An exoskeleton's powered left knee moves the wearer's shin through this brace, which surrounds the front of a calf up to 116 mm wide, over 4 mm of foam, and also links to a pivot on the inner side of his knee. The datum is the flat inner face of a block outside the leg, at the level of the cuff's middle and in the plane of the knee's axis: two M5 screws sit 13.5 mm behind it, 9 mm above and below, and the pivot, an M5 thread with a locknut, lies 132 mm inward and 143 mm up. The knee's peak torque of 87 N m presses with 608 N on the cuff; a 25 mm strap, fixed outside by two M4 screws in threads of the cuff, 28 mm behind the datum and 6.5 mm above and below it, closes it behind the calf and must be quick to open. Two are needed a year.

The cuff must be thin beside the leg yet pass 608 N to one side. I laser-cut it from 4 mm 7075-T6 plate and roll it to a U, 124 mm wide inside and 66 mm high, so foam on both sides leaves 116 mm.

If the outer leg took everything, 608 N at the middle of the band, 64 mm away, would bend it with 39 N m. At its two screw holes 55 mm of width remain, so the stress is 38,900 / (55 × 4² / 6) = 265 MPa, about half of what this alloy bears. The link to the knee pivot relieves it further.

That link is a 20 mm bar in one piece with the inner leg, ending in a round pad of 16 mm radius. The inner leg has a 5 × 27 mm slot through which the strap turns back on itself. Four small holes in front hold the foam's screw posts.

CAD program (FreeCAD, mm):

```python
"""Calf cuff left. The origin is the brief's datum; X runs inward, Y to the back and Z down, so the knee pivot is at -Z."""

import math
import FreeCAD as App
import Part
from FreeCAD import Vector

CLEAR = {3: 3.4, 4: 4.5, 5: 5.5, 6: 6.6, 8: 9}
CALF_X = 143
CALF_BLOCK_T = 20
STRUT_T = 3
PACKING_T = 2
CALF_BLOCK_Y = (STRUT_T + CALF_BLOCK_T) / 2 + PACKING_T
CUFF_R, CUFF_T, CUFF_W, CUFF_FRONT, CUFF_BEND = 62, 4, 66, 62, 48
CUFF_SCREWS = [(CALF_BLOCK_Y, -9), (CALF_BLOCK_Y, 9)]
CUFF_REACH, CUFF_HINGE = -CALF_X, 5
CUFF_POSTS = [(x, z) for x in (-8, 8) for z in (-26, 26)]
CUFF_LEG, CUFF_SLOT, CUFF_STRAP_W, CUFF_STRAP_SCREWS, BRACE_HALF, BRACE_PAD_R = 37, 26, 25, [(28, -6.5), (28, 6.5)], 10, 16
LINER_POST = (9, 1, 4, 6)  # screw post: head, its thickness, barrel and its length


def bored(d, depth, places, way):
    """Flat-bottomed holes, depth deep from places on a face that looks along way."""
    return [Part.makeCylinder(d / 2, depth, Vector(*p), Vector(*way) * -1) for p in places]


def cuff_path(inset):
    """The edges of the cuff's U, inset from its outer face."""
    near, far = inset, 2 * CUFF_R + 2 * CUFF_T - inset
    front = inset - CUFF_FRONT - CUFF_T / 2
    radius = CUFF_BEND + CUFF_T / 2 - inset
    back = radius * (1 - math.sqrt(0.5))
    z = -CUFF_W / 2
    a, b = Vector(near, CUFF_LEG, z), Vector(near, front + radius, z)
    c, d = Vector(near + radius, front, z), Vector(far - radius, front, z)
    e, f = Vector(far, front + radius, z), Vector(far, CUFF_LEG, z)
    return [
        Part.LineSegment(a, b).toShape(),
        Part.Arc(b, Vector(near + back, front + back, z), c).toShape(),
        Part.LineSegment(c, d).toShape(),
        Part.Arc(d, Vector(far - back, front + back, z), e).toShape(),
        Part.LineSegment(e, f).toShape(),
    ]


leg = 2 * CUFF_R + CUFF_T

outer, inner = cuff_path(0), cuff_path(CUFF_T)
near_end, far_end = [
    Part.LineSegment(Vector(x, CUFF_LEG, -CUFF_W / 2), Vector(x + CUFF_T, CUFF_LEG, -CUFF_W / 2)).toShape()
    for x in (0, leg)
]
profile = Part.Wire(outer + [far_end] + inner[::-1] + [near_end])
cuff = Part.Face(profile).extrude(Vector(0, 0, CUFF_W))

pad_z = CUFF_REACH + math.sqrt(BRACE_PAD_R**2 - BRACE_HALF**2)
low_left, low_right = Vector(leg, -BRACE_HALF, pad_z), Vector(leg, BRACE_HALF, pad_z)
top_left, top_right = Vector(leg, -BRACE_HALF, 0), Vector(leg, BRACE_HALF, 0)
brace = Part.Face(Part.Wire([
    Part.LineSegment(top_left, low_left).toShape(),
    Part.Arc(low_left, Vector(leg, 0, CUFF_REACH - BRACE_PAD_R), low_right).toShape(),
    Part.LineSegment(low_right, top_right).toShape(),
    Part.LineSegment(top_right, top_left).toShape(),
])).extrude(Vector(CUFF_T, 0, 0))
frame = cuff.fuse(brace).removeSplitter()

# the strap's slot
slot = Part.makeBox(CUFF_T, 5, CUFF_STRAP_W + 2, Vector(leg, CUFF_SLOT - 5, -(CUFF_STRAP_W + 2) / 2))
slot = slot.makeFillet(1, [e for e in slot.Edges if e.BoundBox.XLength > CUFF_T / 2])

cuts = [slot]
cuts += bored(CLEAR[5], CUFF_T, [(CUFF_T, *p) for p in CUFF_SCREWS], (1, 0, 0))
cuts += bored(4, CUFF_T, [(CUFF_T, *p) for p in CUFF_STRAP_SCREWS], (1, 0, 0))
cuts += bored(CUFF_HINGE, CUFF_T, [(leg + CUFF_T, 0, CUFF_REACH)], (1, 0, 0))
liner_screws = [(CUFF_T + CUFF_R + x, -CUFF_FRONT - CUFF_T / 2, z) for x, z in CUFF_POSTS]
cuts += bored(LINER_POST[2] + 0.3, CUFF_T, liner_screws, (0, -1, 0))

result = frame.cut(cuts).removeSplitter()
Part.show(result)
```
